Underside of a thermal cycler's lid, wiped with ethanol. Positions are forward of the hinge axis, sideways from the middle, and above the lid's underside, which is 20 mm below the axis.

- Shut, the lid rests on a flat deck 1 mm below. It opens 100 degrees. The body ahead is hollowed to 41 mm radius about a line 193 forward, 40 up.
- Steel frame: floor 5 up, M3 threads at ±40, 180 and 6 forward.
- Cover: bosses 19 up at ±112.5, 187 and 6 forward; cheeks 251.7 apart inside.
- Platen skirt, 140 x 106, centred 107 forward, slides up 10 mm.
- Silicone seal round it: 162.5 x 128.5 outside, 5.5 wide, 2.5 high, with a lip that reaches 1.7 lower and folds on the deck.
- Latch posts, 10 square, at ±92.5, 107 forward, 22.5 high.
- Hinge brackets, 5 thick, at ±54; cable hood 32 wide between them.
- Catch spring, 4.5 inside, 89 right, 164 forward: 5.8 N.
- Encloses 24 V wiring. 2,000 a year.

So many openings, seats and guides in one face suit a moulding. PC-ABS of a V0 grade is used because 24 V wiring lies above it. The floor is 2.5 mm thick and curves up at nose and heel; the sides stay open for the cover's cheeks, with a low rib along each edge for stiffness.

- **Heel:** its 20 mm radius is centred on the hinge, so it keeps 1 mm from the deck at every angle. The 40 mm nose clears the body by the same amount.
- **Seal groove:** 5 mm wide for a 5.5 mm seal, which therefore holds by its own squeeze. The floor is raised behind the groove to keep 2.5 mm there.
- **Skirt collar:** 20 mm high, with 0.45 mm of play at the bottom, to guide the skirt.
- **Post openings:** 3.5 mm of room before and behind each post, since the lid's arc shifts the opening by about 2 mm while the post leaves it.
- **Screws:** heads sit in 7 mm wells, clear of the deck.
- **Rests:** two 1 mm pads set the gap to the deck.

The model, in build123d:

```python
"""Lid tray. x points right, y to the rear and z up; the hinge axis is at y = 177, z = 196, the underside at z = 176."""

import math
from build123d import *

X = Vector(1, 0, 0)
Z = Vector(0, 0, 1)
SIDES = (-1, 1)
ON = (Align.CENTER, Align.CENTER, Align.MIN)
CUT, KEEP = Mode.SUBTRACT, Mode.INTERSECT
THIN = 2.5
DRAFT = 0.75
PIN_DRAFT = 0.6
M3_CLEAR = 3.4
WELL_FLOOR = 2
DECK = 175
BLOCK_Y = 70
POST = 10
POST_X = 92.5
HINGE = (177, 196)
HEEL_R = 20
LID_HALF, UNDERSIDE = 128.5, DECK + 1
NOSE = (-16, UNDERSIDE + 40)
NOSE_R = 40
BRACKET_X = 54
BRACKET_T = 5
HOOD = 16
SEAL = (162, 128)
SEAL_W = 5
SKIRT = (140, 106)
SKIRT_COLLAR = 196
FRAME = UNDERSIDE + 5
TRAY_SCREWS = [(x, y) for x in (-40, 40) for y in (-3, 171)]
COVER_SCREWS, COVER_SEAT = [(x, y) for x in (-112.5, 112.5) for y in (-10, 171)], 195
CATCH_SEAT = (89, 13, 200.5)


def tan(degrees):
    return math.tan(math.radians(degrees))


def grown(size, margin):
    return size[0] + 2 * margin, size[1] + 2 * margin


def drafted(size, radius, z0, z1, draft=DRAFT, at=((0, BLOCK_Y),)):
    """Rounded blocks that have their size at z0 and narrow toward z1."""
    way = math.copysign(1, z1 - z0)
    with BuildPart() as block:
        with BuildSketch(*[Plane((x, y, z0), way * X, way * Z) for x, y in at]):
            RectangleRounded(*size, radius)
        extrude(amount=abs(z1 - z0), taper=draft)
    return block.part


def pins(d, z0, z1, at, draft=PIN_DRAFT):
    """Bosses or core pins that have the diameter d at z0 and narrow toward z1."""
    with BuildPart() as row:
        with Locations(*[Plane((x, y, z0), z_dir=(0, 0, z1 - z0)) for x, y in at]):
            Cone(d / 2, d / 2 - abs(z1 - z0) * tan(draft), abs(z1 - z0), align=ON)
    return row.part


def across(profile, x0=-160, x1=160):
    """A side view, drawn in y and z, from x0 to x1."""
    with BuildPart() as bar:
        with BuildSketch(Plane.YZ.offset(x0)):
            add(profile)
        extrude(amount=x1 - x0, dir=X)
    return bar.part


def outline(*corners):
    """A polygon; a third number rounds that corner."""
    turn = sum(a[0] * b[1] - a[1] * b[0] for a, b in zip(corners, corners[1:] + corners[:1]))
    with BuildSketch() as shape:
        Polygon(*[c[:2] for c in (corners if turn > 0 else corners[::-1])], align=None)
        for x, y, radius in (c for c in corners if len(c) > 2):
            fillet(shape.vertices().sort_by_distance((x, y))[0], radius)
    return shape.sketch


def belly(inset):
    """The lid's side view below its hinge."""
    with BuildSketch() as side:
        for centre, radius in ((NOSE, NOSE_R), (HINGE, HEEL_R)):
            with Locations(centre):
                Circle(radius - inset)
        add(outline((NOSE[0], UNDERSIDE + inset), (HINGE[0], UNDERSIDE + inset), HINGE, (NOSE[0], HINGE[1])))
        add(outline((-80, 150), (220, 150), (220, HINGE[1]), (-80, HINGE[1])), mode=KEEP)
    return side.sketch


def hinge_slots(z0, z1):
    """Ways for the brackets and the cable while the lid swings."""
    with BuildPart() as slots:
        add(drafted((BRACKET_T + 2.4, 60), 1, z0, z1, at=[(s * BRACKET_X, HINGE[0] + 19) for s in SIDES]))
        add(drafted((2 * HOOD + 4, 60), 2, z0, z1, at=[(0, HINGE[0] + 19)]))
    return slots.part


def tray_cores():
    """What the underside's half forms: the skirt's guide, the seal's groove and the screw wells."""
    with BuildPart() as cores:
        add(drafted(SEAL, 10, UNDERSIDE, UNDERSIDE + THIN, 0))
        add(drafted(grown(SEAL, -SEAL_W), 10 - SEAL_W, UNDERSIDE, UNDERSIDE + THIN, 0), mode=CUT)
        add(drafted(grown(SKIRT, 0.45), 4.4, UNDERSIDE, SKIRT_COLLAR, PIN_DRAFT))
        add(pins(7, UNDERSIDE, FRAME - WELL_FLOOR, TRAY_SCREWS))
        add(pins(7, UNDERSIDE, COVER_SEAT - WELL_FLOOR, COVER_SCREWS))
    return cores.part


half = LID_HALF - THIN - 0.3
with BuildPart() as ribs:
    add(drafted((1.8, 260), 0.6, UNDERSIDE, UNDERSIDE + 11, PIN_DRAFT, [(s * (half - 3), BLOCK_Y) for s in SIDES]))
    add(across(belly(1)), mode=KEEP)
with BuildPart() as tray:
    add(across(belly(0)))
    add(drafted((2 * half, 340), 3, UNDERSIDE - 10, 230), mode=KEEP)
    add(across(belly(THIN)), mode=CUT)
    add(ribs.part)
    add(drafted(grown(SEAL, 2), 12, UNDERSIDE + 1, FRAME))
    add(drafted(grown(SEAL, -SEAL_W - 1.6), 4, FRAME, UNDERSIDE + THIN), mode=CUT)
    add(drafted(grown(SKIRT, 2.2), 4.5, UNDERSIDE + 1, SKIRT_COLLAR, PIN_DRAFT))
    add(pins(11, UNDERSIDE + 1, FRAME, TRAY_SCREWS))
    add(pins(11, UNDERSIDE + 1, COVER_SEAT, COVER_SCREWS))
    add(pins(4, UNDERSIDE, DECK, [(s * POST_X, 5) for s in SIDES], 10))  # the shut lid rests on these
    add(pins(3.9, UNDERSIDE + 1, CATCH_SEAT[2] - 2.5, [CATCH_SEAT[:2]]))  # guides the catch's spring
    add(tray_cores(), mode=CUT)
    add(hinge_slots(UNDERSIDE - 1, HINGE[1] + 1), mode=CUT)
    with BuildSketch(Plane.XY.offset(UNDERSIDE)):
        with Locations(*[(s * POST_X, BLOCK_Y) for s in SIDES]):
            SlotOverall(41, 7, rotation=90)
            Rectangle(POST + 3, POST + 7)
    extrude(amount=THIN, mode=CUT)
    with Locations(*TRAY_SCREWS, *COVER_SCREWS):
        Hole(M3_CLEAR / 2)

result = tray.part
```
